When a dog grabs a driven toy's wheel, this sliding piece must let go before motor or gears suffer. Datum: the output gear's clutch face; distances run away from the gear along the axle.

- Output gear, nylon, free on the axle: six grooves in its face, 3.47 mm wide at the face, 0.7 mm deep, between radii 4.2 and 6.5 mm, with flanks at 25° to the face. Behind it a collar on the axle takes the spring's thrust, 3.1 mm from the axis on average.
- Axle: 4.9 mm across, with a cross pin 1.5 mm thick and 8 mm long, centred at 1.0 mm. The pin drives the axle.
- Spring: 7 mm outside, 13 N when its end stands at 2.7 mm, 1.9 N/mm.
- A neighbouring gear passes 7.7 mm from the axis.
- It must carry 0.03 N m without slipping and let go below 0.08 N m, in both directions.
- Greased, enclosed; no adjustment in assembly.
- Two per toy, 200,000 a year.

Six teeth with 25° flanks match the gear's grooves on both sides, so the slip is the same either way. They run from 4.4 to 6.0 mm radius, 5.2 mm on average. With greased friction of 0.1 to 0.2, 13 N gives 13 × 5.2 × tan(31° to 36°) = 40 to 50 N mm. Drag only adds to that, so the ring carries 30 N mm. To let go, though, the teeth must push the spring back 0.6 mm, to 14.1 N. At a friction of 0.2, drag on the pin, 3.3 mm from the axis, lifts the thrust to 18.4 N, and the gear also rubs on its collar: 18.4 × (5.2 × tan 36.3° + 0.2 × 3.1) = 82 N mm. That is 2 N mm over the upper limit. Before the ring is made, the spring must be changed to one that gives 11 N at the same place, 1 mm shorter when free. Such springs vary by about 10%. The strongest, 12.1 N, rises to 13.2 N and lets go at 82 × 13.2 / 14.1 = 77 N mm; the weakest, 9.9 N, still holds 9.9 × 5.2 × tan 31° = 31 N mm.

The ring is moulded in acetal, which slides well on steel and nylon. It is 12.6 mm across and clears the neighbouring gear by 1.4 mm.

A slot 1.7 mm wide takes the cross pin. It is open toward the gear, so the ring can slide back by the 0.6 mm that its teeth reach in, while the pin still drives it. The teeth start just outside the slot's ends and stay whole. On the back, a recess 1 mm deep centres the spring. The bore is 5.1 mm, loose enough to slide.

The part in build123d (millimetres):

```python
"""Clutch ring. z runs along the axle toward the gear, whose clutch face lies at z = 8.1."""

from math import radians, tan
from build123d import *

DRAFT = 0.7
PLAY = 0.2  # between mouldings that slide
OUTPUT_FROM, OUTPUT_TO = 8.1, 11.8
OUTER_BUSH = (5, 9, 5)
CLUTCH_PIN_D, CLUTCH_PIN_L, CLUTCH_PIN_AT = 1.5, 8, 7.1  # ISO 8752; it drives the ring 3.3 from the axis, so that the ring slides freely under load
RING_D, RING_FROM, RING_SEAT, DOGS, DOG_H, DOG_TIP, DOG_FLANK, DOG_IN = 12.6, 4.4, 5.4, 6, 0.6, 0.9, 65, 4.4
CLUTCH_SPRING = dict(wire=0.7, outer=7, active_coils=5, free_length=17)  # 13 N, with which the greased clutch lets go at 0.05 to 0.08 N m


def post(d, start, end, draft=DRAFT):
    """A round post or hole on the z axis, d across at start and widening by the draft toward end."""
    far = d + 2 * abs(end - start) * tan(radians(draft))
    base = Plane((0, 0, start), z_dir=(0, 0, end - start), x_dir=(1, 0, 0))
    return Solid.make_cone(d / 2, far / 2, abs(end - start), base) if draft else Solid.make_cylinder(d / 2, abs(end - start), base)


def block(xs, ys, start, end, draft=DRAFT):
    """A block, rib or pocket that spans xs and ys at start and widens by the draft toward end."""
    grow = abs(end - start) * tan(radians(draft))
    (x0, x1), (y0, y1) = sorted(xs), sorted(ys)
    rims = [Wire.make_polygon([(x0 - g, y0 - g, z), (x1 + g, y0 - g, z), (x1 + g, y1 + g, z), (x0 - g, y1 + g, z)]) for g, z in ((0, start), (grow, end))]
    sides = [Face(Wire.make_polygon([a @ 0, a @ 1, b @ 1, b @ 0])) for a, b in zip(rims[0].order_edges(), rims[1].order_edges())]
    return Solid(Shell([*sides, *map(Face, rims)])).fix()


def both(half):
    return -half, half


def dog(inner, outer, high):
    """One tooth of the overload clutch, standing on the clutch ring and reaching into the output gear's inner face."""
    flank = tan(radians(DOG_FLANK))
    halves = [(DOG_TIP / 2 + (DOG_H - z) * flank, OUTPUT_FROM + z) for z in (-0.15, high)]
    return Solid.extrude(Face(Wire.make_polygon([(inner, y, z) for y, z in halves] + [(inner, -y, z) for y, z in reversed(halves)])), (outer - inner, 0, 0))


with BuildPart() as ring:
    add(post(RING_D, OUTPUT_FROM - 0.1, RING_FROM, -DRAFT))
    with PolarLocations(0, DOGS):
        add(dog(DOG_IN, RING_D / 2 - 0.3, DOG_H))
    add(post(CLUTCH_SPRING["outer"] + 0.4, RING_SEAT, RING_FROM - 1, 0), mode=Mode.SUBTRACT)
    add(post(OUTER_BUSH[0] + 0.1, RING_FROM, OUTPUT_TO, 0), mode=Mode.SUBTRACT)
    add(block(both((CLUTCH_PIN_D + PLAY) / 2), both(CLUTCH_PIN_L / 2 + PLAY), CLUTCH_PIN_AT - 1, OUTPUT_TO, 0), mode=Mode.SUBTRACT)

result = ring.part
```
